Behind the parcel bay of a small aircraft stands a cross frame, front face at x 120, that holds the pod's shape and several fittings. Datum: x aft from the wing's leading edge, y to the right from the centreline, z up from the belly.

- Pod inside at x 123, narrowing aft: floor z 1.2, y ±47; widest ±79 at z 99; top z 173.8, y ±60.
- Wing seat plate: underside z 172, y ±54.
- Equipment tray: 3 mm thick, underside z 100, with 20 mm tabs at y ±42.
- Door hinge pin: 2 mm at y 24, z 13.
- Door ledge: 4 mm pegs at y −28 and 0, z 15.5; 38 N up on landing.
- Servo bracket: y −13.0 to 23.5, z 58.2 to 69.8, with a 5 mm stop peg at y 16.9, z 72.5; 30 N from its rod.
- Cables cross at z 108 to 150, within y ±20.
- Three a year.

Every fitting meets this frame as a hole, slot or notch in one plane, so a flat plate does the job. I choose 3 mm plywood, laser-cut: light, easily glued and free of tooling. The outline follows the pod's section at the rear face, because the pod narrows aft and a larger plate would bind.

Three windows, at z 21 to 52, 80 to 94 and 107 to 161, lighten it inside a rim of about 10 mm. The top one passes the cables. The bands left below and between them carry ledge and hinge, servo, and tray.

The lowest band is nearly 20 mm deep. With 38 N in the middle of a 94 mm span it sees about 6 MPa at the peg hole, even without help from the pod's skin. Slots and peg holes have 0.1 mm of glue clearance all round. The stop peg's slot opens into the bracket's opening.

The model, in OpenSCAD:

```openscad
// Bay frame, drawn flat: x here is the brief's y, y is its z, and z runs aft from the front face.

$fn = 96;

PLY = 3;
BOND = 0.1;  // glue line
WING_Z = 175;
POD_TOP = WING_Z - 0.2;
// each row: x, belly, top, and the half widths low, at the widest and high
CABIN = [[-8, 7, POD_TOP, 43, 84, 59], [99, -5, POD_TOP, 54, 83, 60], [206, 4, POD_TOP, 41, 75, 62]];
POD_WALL = 1;
POD_CORNER = 6;
POD_DRAFT = 1.3;  // crown of top, belly and end faces
POD_FIT = POD_WALL + 0.2;  // what is glued inside keeps this far from the outside
OPEN_Y = 54;  // half width of the opening for hatch and saddle
BAY_FRAME_X = 120;
FRAME_RIM = 10;
SADDLE_Z = WING_Z - PLY;
TRAY_Z = 100;
TAB_Y = 42;
TAB_W = 20;
PEG_D = 4;  // printed pieces are located by pegs in the plywood
HINGE_Y = 24;
HINGE_Z = 13;
DOOR_HORN = 18;
DOOR_HORN_ANGLE = 135;
DOOR_STOP_Y = [-36, 8];
DOOR_STOP_Z = 10;
DOOR_STOP_PEGS = 28;
DOOR_SERVO_Z = 64;
DOOR_CRANK_ANGLE = -5;  // shut, the crank lies past dead centre on a peg, so that it stays locked without power
CRANK_PEG_D = 5;
CRANK_PEG_R = 9;
SMALL_SERVO = [24, 11];  // length, width
EAR_L = 5;
ARM_HOLES = [7, 10.5, 14];  // radii
ARM_HUB = 3;
ARM_TIP = 2;
DECK = TRAY_Z + PLY;

function about(middle, size) = [middle - size / 2, middle + size / 2];

function between(a, b, t) = a + (b - a) * t;

// A rectangle between pairs of limits.
module patch(x, y) {
    translate([x[0], y[0]])
        square([x[1] - x[0], y[1] - y[0]]);
}

// Points of the arc from a through b to c, on the right of its centre.
function arc(a, b, c, steps = 96) =
    let (
        u = b - a,
        v = c - a,
        centre = a + [v.y * (u * u) - u.y * (v * v), u.x * (v * v) - v.x * (u * u)] / (2 * cross(u, v)),
        r = norm(a - centre),
        from = atan2(a.y - centre.y, a.x - centre.x),
        to = atan2(c.y - centre.y, c.x - centre.x)
    )
    [for (i = [0:steps]) let (w = between(from, to, i / steps)) centre + r * [cos(w), sin(w)]];

// The same points on the left, in reverse order.
function opposite(points) = [for (i = [len(points) - 1:-1:0]) [-points[i].x, points[i].y]];

function blend(rows, t) = (1 - t) * (1 - t) * rows[0] + 2 * t * (1 - t) * rows[1] + t * t * rows[2];

// Change of each value of the row per mm along the pod.
function blend_slope(rows, t) =
    2 * ((1 - t) * (rows[1] - rows[0]) + t * (rows[2] - rows[1])) / (rows[2][0] - rows[0][0]);

function widest(belly, top, low, wide, high) =
    between(belly, top, sqrt(wide - low) / (sqrt(wide - low) + sqrt(wide - high)));

function row_widest(row) = widest(row[1], row[2], row[3], row[4], row[5]);

// How far a flat face moves inward, and the new half width at its corner.
function corner_in(inset, wide, half, rise, d_half, d_rise) =
    let (
        lean = 2 * atan((wide - half) / rise),
        flat_in = inset * norm([1, d_rise]),
        side_in = inset * norm([1, d_half * cos(lean) + d_rise * sin(lean)])
    )
    [flat_in, half - (side_in - flat_in * sin(lean)) / cos(lean)];

// The row at x, moved inward square to the skin.
function pod_row(x, inset = 0) =
    let (
        t = (x - CABIN[0][0]) / (CABIN[2][0] - CABIN[0][0]),
        row = blend(CABIN, t),
        d = blend_slope(CABIN, t),
        mid = row_widest(row),
        lower = corner_in(inset, row[4], row[3], mid - row[1], d[3], -d[1]),
        upper = corner_in(inset, row[4], row[5], row[2] - mid, d[5], d[2])
    )
    [x, row[1] + lower[0], row[2] - upper[0], lower[1], row[4] - inset * norm([1, d[4]]), upper[1]];

// The section at x, drawn as seen along -x: flat top and belly, bulged sides.
module pod_outline(x, inset = 0) {
    row = pod_row(x, inset);
    crown = tan(POD_DRAFT);
    side = arc(
        [row[3], row[1] + row[3] * crown],
        [row[4], row_widest(row)],
        [row[5], row[2] - row[5] * crown]
    );
    r = POD_CORNER - inset;
    offset(r = r) offset(delta = -r)
        polygon(concat([[0, row[1]]], side, [[0, row[2]]], opposite(side)));
}

// The part of an outline between limits, with round corners.
module lightening(x, y, radius) {
    offset(r = radius) offset(delta = -radius)
        intersection() {
            children();
            patch(x, y);
        }
}

DOOR_PIN = DOOR_HORN * [cos(DOOR_HORN_ANGLE), sin(DOOR_HORN_ANGLE)] + [HINGE_Y, HINGE_Z];
DOOR_PEGS = [for (y = about((DOOR_STOP_Y[0] + DOOR_STOP_Y[1]) / 2, DOOR_STOP_PEGS)) [y, DOOR_STOP_Z + 5.5]];

module peg_holes(places) {
    for (place = places)
        translate(place) circle(PEG_D / 2 + BOND);
}

// A frame cut to the pod's inside at x, open between each pair of heights, and notched for the saddle.
module frame_ring(x, bands) {
    row = pod_row(x, POD_FIT);
    rim = FRAME_RIM;
    side = arc(
        [row[3] - rim * 0.6, row[1] + rim],
        [row[4] - rim, row_widest(row)],
        [row[5] - rim * 0.6, row[2] - rim]
    );
    difference() {
        pod_outline(x, POD_FIT);
        patch(about(0, 2 * OPEN_Y + 1), [SADDLE_Z, 180]);
        for (band = bands)
            lightening([-100, 100], band, 5)
                polygon(concat(side, opposite(side)));
    }
}

module tab_slots(z, spacing) {
    for (side = [1, -1])
        patch(about(side * spacing, TAB_W + 0.2), [z - BOND, z + PLY + BOND]);
}

function case_limits(servo, play = 0) =
    let (near = servo[1] / 2 + 0.5)
    [[near - servo[0] - play, near + play], about(0, servo[1] + 2 * play)];

function bracket_limits(play = 0) =
    let (limits = case_limits(SMALL_SERVO, 0.25 + play))
    [limits[0] + [-EAR_L - 1, EAR_L + 1], limits[1]];

// Where the peg stands that touches the side of the door's crank when the door is shut.
function crank_peg() =
    let (
        lean = asin((ARM_HUB - ARM_TIP) / ARM_HOLES[2]),
        beside = (ARM_HUB + CRANK_PEG_D / 2 - CRANK_PEG_R * sin(lean)) / cos(lean),
        arm = [-sin(DOOR_CRANK_ANGLE), cos(DOOR_CRANK_ANGLE)]
    )
    [DOOR_PIN.x, DOOR_SERVO_Z] + CRANK_PEG_R * arm + beside * [arm.y, -arm.x];

module outline() {
    bracket = bracket_limits(BOND);
    peg = crank_peg();
    difference() {
        frame_ring(BAY_FRAME_X + PLY, [
            [21, DOOR_SERVO_Z - 12],
            [DOOR_SERVO_Z + 16, TRAY_Z - 6],
            [DECK + 4, SADDLE_Z - 11]
        ]);
        tab_slots(TRAY_Z, TAB_Y);
        translate([HINGE_Y, HINGE_Z]) circle(d = 2 + BOND);
        translate([DOOR_PIN.x, DOOR_SERVO_Z]) patch(bracket[0], bracket[1]);
        patch(about(peg.x, CRANK_PEG_D + 2 * BOND), [DOOR_SERVO_Z, peg.y + CRANK_PEG_D / 2 + BOND]);
        peg_holes(DOOR_PEGS);
    }
}

linear_extrude(PLY) outline();
```
